A driverless vehicle, 300 a year, needs a front plate for its operator panel that takes up 350 × 108 × 8 mm in a seat 354 mm wide, leaning back 25°, with its lower front edge 1 mm behind the vehicle's foremost plane, which nothing may pass. Behind the seat is an opening about 320 mm wide, which runs from below the plate's lower edge to 102 mm above it, and the hood offers four screw places at ±168.5 mm from the middle, 18 and 88 mm above the lower edge. The plate holds a touchscreen with a 128 × 76 mm face and four M3 screws 92 × 90 mm apart, a battery meter with a 58 × 22 mm body and four small tapping screws 72 × 15 mm apart, and five units for 22 mm holes: an emergency stop 30 mm across and 29 mm tall, two push buttons, a capped socket, and a selector with a lug; people standing beside the vehicle use them, and will strike the stop hard.

The units ask for different depths and angles, which suits a moulding: black ABS with walls of 3 to 4 mm.

The stop decides the shape. Mounted on the front field, its lower rim would stand about 11 mm past the vehicle's foremost plane. I sink its seat 22 mm into a 32.5 mm well, so that its head stands 7 mm proud, and its lower rim stays 5 mm behind that plane. Such a button travels about 4 mm: from a seat 27 mm deep its head would stand only 2 mm proud, and a flat hand might land on the frame before it latched.

The well opens into a V-shaped hollow. Its lower slope turns the two buttons 26° further upward, toward a standing person. The stop sits low on this slope, 38 mm above the plate's lower edge, since further up the hollow would cut into its seat. ISO 13850 asks for a yellow background behind the stop, and the ABS is black, so a yellow label of 42 × 48 mm goes on the slope round the well; its border is 3 mm wide at the narrowest. The upper slope takes the meter, which therefore faces 14° below level and reads better from a distance than from close above. I accept that for the compact hollow.

Screen, selector and socket sit in a field 4 mm deep. A 12 mm rib stiffens the lower edge. Eight M3 inserts behind take the screws of screen and hood, so these do not show in front. The unit holes are drilled in a jig, since the buttons' holes lie across the mould's pull.

The part in CadQuery (millimetres):

```python
"""Bezel, drawn flat. The origin is the middle of its lower front edge; x runs to the right, y up the plate and z out of its front."""

import cadquery as cq

RIGHT = (1, 0, 0)
HOOD_DRAFT = 1
BEZEL_W, BEZEL_H, BEZEL_T, FIELD_SINK = 350, 108, 8, 4
FIELD_W, FIELD_H, FIELD_V = 310, 80, 53
RIB_U, RIB_H = 158, 12
SCREEN_U, SCREEN_W, SCREEN_H = -89, 128, 76
NICHE_U, NICHE_V, NICHE_FOLD, NICHE_DEPTH, NICHE_WALL = (37, 152), (17, 89), 62, 26, 3
SELECTOR_AT, SOCKET_AT, STOP_AT, STOP_DEPTH, STOP_WELL = (7, 74), (7, 38), (58, 38), 22, 32.5  # the stop's head stands 7 proud, and latches before a hand meets the frame
BUTTON_U, METER_U, METER_PILOT = (94, 125), 98, 1.7
BUTTON_HOLE, KEY_NOTCH_W, KEY_NOTCH_R = 22.3, 3.2, 13  # IEC 60947-5-1, with the notch for a rotary switch's lug


def grid(dx, dy, u=0, v=0):
    return [(u + x, v + y) for x in (-dx / 2, dx / 2) for y in (-dy / 2, dy / 2)]


def drill(plane, points, d, depth):
    """Holes down from the plane at these points."""
    return cq.Workplane(plane).pushPoints(points).circle(d / 2).extrude(-depth)


def level(z):
    return cq.Plane(origin=(0, 0, z), xDir=RIGHT, normal=(0, 0, 1))


def window(xs, ys, r, z=0):
    """A rectangle with rounded corners, ready to extrude."""
    sketch = cq.Sketch().rect(xs[1] - xs[0], ys[1] - ys[0]).vertices().fillet(r)
    return cq.Workplane("XY", origin=(sum(xs) / 2, sum(ys) / 2, z)).placeSketch(sketch)


NICHE_SLOPE = NICHE_DEPTH - FIELD_SINK
NICHE_FLOOR = cq.Plane(
    origin=(0, (NICHE_V[0] + NICHE_FOLD) / 2, -FIELD_SINK - NICHE_SLOPE / 2),
    xDir=RIGHT,
    normal=(0, NICHE_SLOPE, NICHE_FOLD - NICHE_V[0]),
)
METER = cq.Plane(
    origin=(METER_U, (NICHE_V[1] + NICHE_FOLD) / 2, -FIELD_SINK - NICHE_SLOPE / 2),
    xDir=RIGHT,
    normal=(0, -NICHE_SLOPE, NICHE_V[1] - NICHE_FOLD),
)
SWITCH_LUG = (SELECTOR_AT[0], SELECTOR_AT[1] + KEY_NOTCH_R - KEY_NOTCH_W / 2)
METER_SCREWS = grid(72, 15)
BEZEL_INSERTS = grid(337, 70, 0, FIELD_V) + grid(92, 90, SCREEN_U, FIELD_V)


def niche(wall=0):
    """The hollow for the meter and the buttons, with a well for the stop button; or with wall the shell behind it."""
    (u0, u1), (v0, v1) = NICHE_U, NICHE_V
    vee = (
        cq.Workplane("YZ")
        .polyline([(v0, -FIELD_SINK), (NICHE_FOLD, -NICHE_DEPTH), (v1, -FIELD_SINK)])
        .close()
    )
    if wall:
        vee = vee.offset2D(wall, "intersection")
    top = -BEZEL_T if wall else -FIELD_SINK
    bounds = window((u0 - wall, u1 + wall), (0, BEZEL_H), 1, top).extrude(-40, taper=HOOD_DRAFT / 2)
    well = cq.Solid.makeCone(
        STOP_WELL / 2 + wall,
        STOP_WELL / 2 + wall + 0.25,
        STOP_DEPTH + wall + top,
        cq.Vector(*STOP_AT, -STOP_DEPTH - wall),
    )
    return vee.extrude(BEZEL_W).intersect(bounds).union(well)


def bezel_moulding():
    field = ((-FIELD_W / 2, FIELD_W / 2), (FIELD_V - FIELD_H / 2, FIELD_V + FIELD_H / 2))
    rear, w = -BEZEL_T, NICHE_WALL

    coring = window((w - BEZEL_W / 2, BEZEL_W / 2 - w), (w, BEZEL_H - w), 1, rear).extrude(BEZEL_T - w, taper=HOOD_DRAFT)
    coring = coring.cut(window(*((a - w, b + w) for a, b in field), 6, rear).extrude(BEZEL_T, taper=-HOOD_DRAFT))
    for x, y in BEZEL_INSERTS:
        coring = coring.cut(cq.Solid.makeCone(5.4, 5.6, BEZEL_T, cq.Vector(x, y, rear)))

    bezel = (
        window((-BEZEL_W / 2, BEZEL_W / 2), (0, BEZEL_H), 3, rear)
        .extrude(BEZEL_T, taper=HOOD_DRAFT)
        .faces(">Z")
        .edges()
        .fillet(1.5)
        .cut(coring)
        .cut(window(*field, 3).extrude(-FIELD_SINK, taper=15))
    )
    screen = window(
        (SCREEN_U - SCREEN_W / 2 - 0.4, SCREEN_U + SCREEN_W / 2 + 0.4),
        (FIELD_V - SCREEN_H / 2 - 0.4, FIELD_V + SCREEN_H / 2 + 0.4),
        0.5,
        rear,
    ).extrude(BEZEL_T - FIELD_SINK, taper=-HOOD_DRAFT)
    bezel = bezel.cut(screen).union(niche(w))
    bezel = bezel.union(window((-RIB_U, RIB_U), (0, w), 1, rear).extrude(-RIB_H, taper=HOOD_DRAFT))  # stiffens the lower edge

    # Pads for the meter's screws, and its window, lie along the pull of the mould
    for x, y in METER_SCREWS:
        middle = METER.toWorldCoords((x, y, -3.5))
        bezel = bezel.union(cq.Solid.makeCone(3.3, 3.5, 8, middle - cq.Vector(0, 0, 4)))
    bezel = bezel.cut(niche())
    meter_window = cq.Workplane("XY").box(58.6, 19.9, 26).translate(METER.toWorldCoords((0, 0, -w / 2)))
    return bezel.cut(meter_window).cut(drill(level(rear), BEZEL_INSERTS, 4, -6))


result = (
    bezel_moulding()
    .cut(drill(level(-FIELD_SINK), [SWITCH_LUG], KEY_NOTCH_W, FIELD_SINK + 1))
    .cut(drill(level(-FIELD_SINK), [SELECTOR_AT, SOCKET_AT], BUTTON_HOLE, FIELD_SINK + 1))
    .cut(drill(level(-STOP_DEPTH), [STOP_AT], BUTTON_HOLE, FIELD_SINK + 1))
    .cut(drill(NICHE_FLOOR, [(u, 0) for u in BUTTON_U], BUTTON_HOLE, FIELD_SINK + 1))
    .cut(drill(METER, METER_SCREWS, METER_PILOT, 6))
)
```
